The moving contact of a 10 A phase pole turns on a 2 mm pin, from which all positions are measured. When closed, it presses on a fixed silver-alloy tip, 4.4 mm square, centred 27.3 mm behind the pin with its face 3 mm below. A carrier lifts it from below, close behind the pin, by 14 degrees, and at least 4 mm of air must then part the contacts. With the arm open, a 1.5 mm² braid joins it 5.5 behind and 6 above, and a spring with 2.2 mm bore pushes backward 9 mm above the pin; closed, it gives 11.8 N. In a short circuit, a 5.5 mm striker head 15.5 behind rises to 3.6 below the pin and must knock the closed contact open in its last 0.6 mm. Levers at both sides leave 1.8 mm at the pin, and a wall 21 to 22 mm behind has a slit 1.9 mm wide. The arc must find a way off the contact toward the rear. We need 600,000 a year.

Everything this arm does lies in one plane, so it is a flat blank from 1.5 mm copper strip, pierced for the pin and silver plated. That thickness leaves 0.15 mm at each side between the levers and 0.2 mm in the slit.

The blade is 3 mm deep and tapers toward the foot. Its smallest section is 3.9 mm², which gives 10 / 3.9 = 2.6 A/mm².

The spring presses the contact with 11.8 × 9 / 27.3 = 3.9 N. Just behind the tail this bends the blade with 3.9 × 22 / 2.25 mm³ = 38 N/mm², which is low for copper. A 1.5 mm square peg on the tail holds the spring.

At 14 degrees the foot stands 6.3 mm above the tip, against the 4 required. Behind the foot the edge rises into a horn, where the arc can run off.

A heel reaches 4.2 mm below the pin, so the striker meets it 0.6 mm before the end. Its near edge is 13.4 mm from the pin, and the contact opens 0.6 × 27.3 / 13.4 = 1.2 mm.

CAD program (CadQuery, mm):

```python
"""Contact arm. Flat copper lever: contact foot and horn behind, a heel over the striker, a tail with the contact spring's peg above."""

from math import cos, radians, sin
import cadquery as cq

PIN_D = 2
PIVOT = (49.5, 51.5)
GAP_ANGLE = 14
ARM_T, ARM_HALF, ARM_HUB, CONTACT = 1.5, 1.5, 3, (-27.3, -3)
NEUTRAL_LEAD = 0.7  # the neutral's foot is longer, so that it makes first and breaks last
HAMMER = 0.6
SPRING_U, SPRING_Z = (-2.5, 5), 9
STROKE = 3
STRIKER_TOP = 44.9


def turn(point, angle, about=(0, 0)):
    """A point given from `about`, turned round it."""
    c, s = cos(radians(angle)), sin(radians(angle))
    return (about[0] + point[0] * c - point[1] * s, about[1] + point[0] * s + point[1] * c)


def side(x=0, origin=(0, 0)):
    """The plane of the side outlines at x, for a piece whose origin is that point of the outline."""
    return cq.Plane(origin=(x, origin[0], -origin[1]), xDir=(0, -1, 0), normal=(-1, 0, 0))


neutral = False

u, z, seat = CONTACT[0], CONTACT[1] - NEUTRAL_LEAD * neutral, SPRING_U[0]
low = STRIKER_TOP + STROKE - HAMMER - PIVOT[1]
heel = [] if neutral else [(-17, -ARM_HALF), (-15.7, low), (-13.4, low), (-11.5, -ARM_HALF)]
blade = [(0, ARM_HALF), (-20, ARM_HALF), (u - 2.2, 0.4), (u - 3.2, -0.6), (u - 1.8, z), (u + 1.8, z), (u + 3.8, -ARM_HALF), *heel, (0, -ARM_HALF)]
tail = [(0.5, 2), (seat, 6), (seat, SPRING_Z - 0.75), (seat + 1.5, SPRING_Z - 0.75), (seat + 1.5, SPRING_Z + 0.75), (seat, SPRING_Z + 0.75),
        (seat, 11.3), (seat - 3, 11.3), (seat - 3, 1)]

result = (
    cq.Workplane(side())
    .circle(ARM_HUB)
    .extrude(ARM_T / 2, both=True)
    .polyline([turn(p, -GAP_ANGLE) for p in blade])
    .close()
    .extrude(ARM_T / 2, both=True)
    .polyline(tail)
    .close()
    .extrude(ARM_T / 2, both=True)
    .moveTo(0, 0)
    .circle(PIN_D / 2 + 0.06)
    .extrude(ARM_T / 2, both=True, combine="cut")
)
```
